Each of the two arms that carry a tilting camera has a round boss with an open pocket for a motor or an encoder, and this part keeps rain and dust out of it. The boss is 42 mm across and stands 15 mm above the arm's base. The parts inside end below its top, but their leads rise to about 19 mm. The camera turns on a hollow stub in the middle of the pocket, whose 6 mm bore leads into the camera's housing and has to stay dry too. A hood surrounds everything; its inside is a 70.5 mm radius about a point on the boss's axis, 47 mm below the base, and it mustn't be touched. Up to two 3 mm cables come in side by side from the rear. The part carries no load but its own weight, and has to come off for repair. The need is 120 a year.

Room is the whole problem: on the axis there are 8.5 mm between boss and hood, and near the boss's edge only about 5. A flat lid high enough for the leads would touch the hood at its rim. I therefore dome the cap about the hood's own centre at 69.3 mm radius, which leaves 1.2 mm everywhere.

The wall is 1.2 mm of sintered PA12, light and without a mould. A skirt with a 42.2 mm bore reaches 4 mm down the boss, and a narrow ledge inside rests on the boss's top, so the height is right without measuring. The cap is bedded in silicone, which seals it and still lets it be prised off. An 8 x 3.4 mm opening at the rear takes both cables side by side. It starts 0.2 mm below the boss's top, so that its round ends leave no feather edge on the ledge, and 3.2 mm of it stay open above the boss, on which the cables lie. They fill only three fifths of that, so the rest is filled with silicone once they are in place, or rain would run in beside them.

The opening can't be much higher, as the dome's outer edge is only 18.6 mm above the arm's base. At 4 mm its top would be at 18.8 mm, and it would cut through the rim and leave a knife edge above the cables. At 3.4 mm its top is at 18.2 mm. That alone would leave a lip of 0.4 mm at the rim, too thin for sintered PA12, so over the opening the rim is also cut back by 0.9 mm, to a flat 21.4 mm from the boss's axis. The lip is then 0.7 mm thick at its outer edge and over 1.1 mm at the inside of the wall, and the silicone backs it.

The part in FreeCAD (millimetres):

```python
"""Arm cap. Bedded in silicone over an arm's boss, it closes the pocket of motor or encoder, and the stub's bore with it."""

import FreeCAD as App
import Part
from FreeCAD import Vector

HOOD_R = 72
HOOD_WALL = 1.5
ARM_Y = 47
ARM_BOSS = (42, 15)
THIN_WALL = 1.2  # of skirt and dome


def peg(d, z0, z1):
    return Part.makeCylinder(d / 2, z1 - z0, Vector(0, 0, z0))


def slot(x, y, z, length, width, depth):
    r = width / 2
    c = length / 2 - r
    a, b = Vector(x, y - c, z - r), Vector(x, y + c, z - r)
    d, e = Vector(x, y + c, z + r), Vector(x, y - c, z + r)
    wire = Part.Wire([
        Part.LineSegment(a, b).toShape(),
        Part.Arc(b, Vector(x, y + c + r, z), d).toShape(),
        Part.LineSegment(d, e).toShape(),
        Part.Arc(e, Vector(x, y - c - r, z), a).toShape(),
    ])
    return Part.Face(wire).extrude(Vector(depth, 0, 0))


(boss, top), dome = ARM_BOSS, HOOD_R - HOOD_WALL - 1.2
centre, axis = Vector(0, 0, -ARM_Y), Vector(0, -1, 0)

room = peg(boss + 0.2, 0, top).fuse(peg(boss - 2, top, 30))
room = room.common(Part.makeSphere(dome - THIN_WALL, centre, axis))

cap = peg(boss + 0.2 + 2 * THIN_WALL, top - 4, 30)
cap = cap.common(Part.makeSphere(dome, centre, axis))
cap = cap.cut(room)
cap = cap.cut(slot(-boss / 2 - 4, 0, top + 1.5, 8, 3.4, 8))  # the leads' way in
# the rim is cut back over it, where the dome is too low for a sound lip
cap = cap.cut(Part.makeBox(4, 20, 10, Vector(-boss / 2 - 0.4 - 4, -10, top + 1.5)))

result = cap
Part.show(result)
```
